- Turns the flue damper of a gas fireplace by hand and holds it at any setting.
- Datum: axis of the damper shaft, 6.35 mm in diameter, which points at the installer. The part sits on its front end, against a flat steel wall.
- An M5 lock screw enters that wall 40 mm straight below the axis.
- Motion: 75 degrees clockwise, seen from the front, from open to most closed. The part itself must stop the shaft at both ends.
- The installer reaches in with a long screwdriver, through a slot level with the lock screw and about 230 mm in front of it.
- Room: a sheet 17 mm above the axis, a hot roof 70 mm below.
- Up to about 300 °C at the flue; negligible load from the gas.
- 1,200 a year.

One plate can be lever, stop and clamp. It is stainless 430, 1.9 mm thick, laser cut and bent, and is welded to the shaft through a 6.45 mm hole.

A curved slot on a 40 mm radius runs round the lock screw. It is 6 mm wide for the 5 mm screw, and its ends meet the screw exactly 75 degrees apart, so no separate stops are needed. Tightening the screw clamps the plate to the wall anywhere between.

The outline is a sector of 51 mm radius, leaving 8 mm of metal outside the slot. It is cut off 11 mm above the axis, which keeps it under the sheet there through the whole swing.

A tab at the left edge, 22 mm tall, is bent forward and stands 18 mm proud of the plate. A screwdriver blade can push it from either side.

The part in FreeCAD (millimetres):

```python
"""Damper quadrant."""

from math import cos, radians, sin

import FreeCAD as App
import Part
from FreeCAD import Vector

PLATE = 1.9
M5 = (5, 0.8)
LOCK_SLOT = 6
DAMPER_SWING = 75
SHAFT_D = 6.35
QUADRANT_R = 40


def lock_slot(radius, start, end):
    """Slot through the plate, whose ends meet the lock screw at these angles from straight down."""
    play = (LOCK_SLOT - M5[0]) / 2 / radius
    first, last = radians(start) + play, radians(end) - play
    middle = (first + last) / 2
    inner, outer = radius - LOCK_SLOT / 2, radius + LOCK_SLOT / 2

    def at(r, angle):
        return Vector(r * sin(angle), 0, -r * cos(angle))

    first_end = at(radius, first) - Vector(cos(first), 0, sin(first)) * (LOCK_SLOT / 2)
    last_end = at(radius, last) + Vector(cos(last), 0, sin(last)) * (LOCK_SLOT / 2)
    arcs = [
        Part.Arc(at(outer, first), at(outer, middle), at(outer, last)),
        Part.Arc(at(outer, last), last_end, at(inner, last)),
        Part.Arc(at(inner, last), at(inner, middle), at(inner, first)),
        Part.Arc(at(inner, first), first_end, at(outer, first)),
    ]
    wire = Part.Wire([arc.toShape() for arc in arcs])
    return Part.Face(wire).extrude(Vector(0, -PLATE, 0))


margin = 11
corner = Part.makeBox(
    3 * QUADRANT_R,
    PLATE,
    3 * QUADRANT_R,
    Vector(-margin, -PLATE, margin - 3 * QUADRANT_R),
)
corner = corner.makeFillet(5, [e for e in corner.Edges if e.BoundBox.YLength > PLATE / 2])

origin, normal = Vector(0, 0, 0), Vector(0, -1, 0)
plate = (
    Part.makeCylinder(QUADRANT_R + margin, PLATE, origin, normal)
    .common(corner)
    .cut(Part.makeCylinder(SHAFT_D / 2 + 0.05, PLATE, origin, normal))
    .cut(lock_slot(QUADRANT_R, 0, DAMPER_SWING))
)

# tab for the screwdriver, bent to an inside radius of PLATE
outside = -margin - 3 * PLATE
bottom = -QUADRANT_R + 6
bend = Vector(outside + 2 * PLATE, -2 * PLATE, bottom)
bend_middle = Vector(-cos(radians(45)), sin(radians(45)), 0)

p1 = Vector(-margin + 1, 0, bottom)
p2 = Vector(outside + 2 * PLATE, 0, bottom)
p3 = Vector(outside, -2 * PLATE, bottom)
p4 = Vector(outside, -20, bottom)
p5 = Vector(outside + PLATE, -20, bottom)
p6 = Vector(outside + PLATE, -2 * PLATE, bottom)
p7 = Vector(outside + 2 * PLATE, -PLATE, bottom)
p8 = Vector(-margin + 1, -PLATE, bottom)

profile = [
    Part.LineSegment(p1, p2),
    Part.Arc(p2, bend + bend_middle * (2 * PLATE), p3),
    Part.LineSegment(p3, p4),
    Part.LineSegment(p4, p5),
    Part.LineSegment(p5, p6),
    Part.Arc(p6, bend + bend_middle * PLATE, p7),
    Part.LineSegment(p7, p8),
    Part.LineSegment(p8, p1),
]
tab = Part.Face(Part.Wire([g.toShape() for g in profile])).extrude(Vector(0, 0, 22))

result = plate.fuse(tab).removeSplitter()
Part.show(result)
```
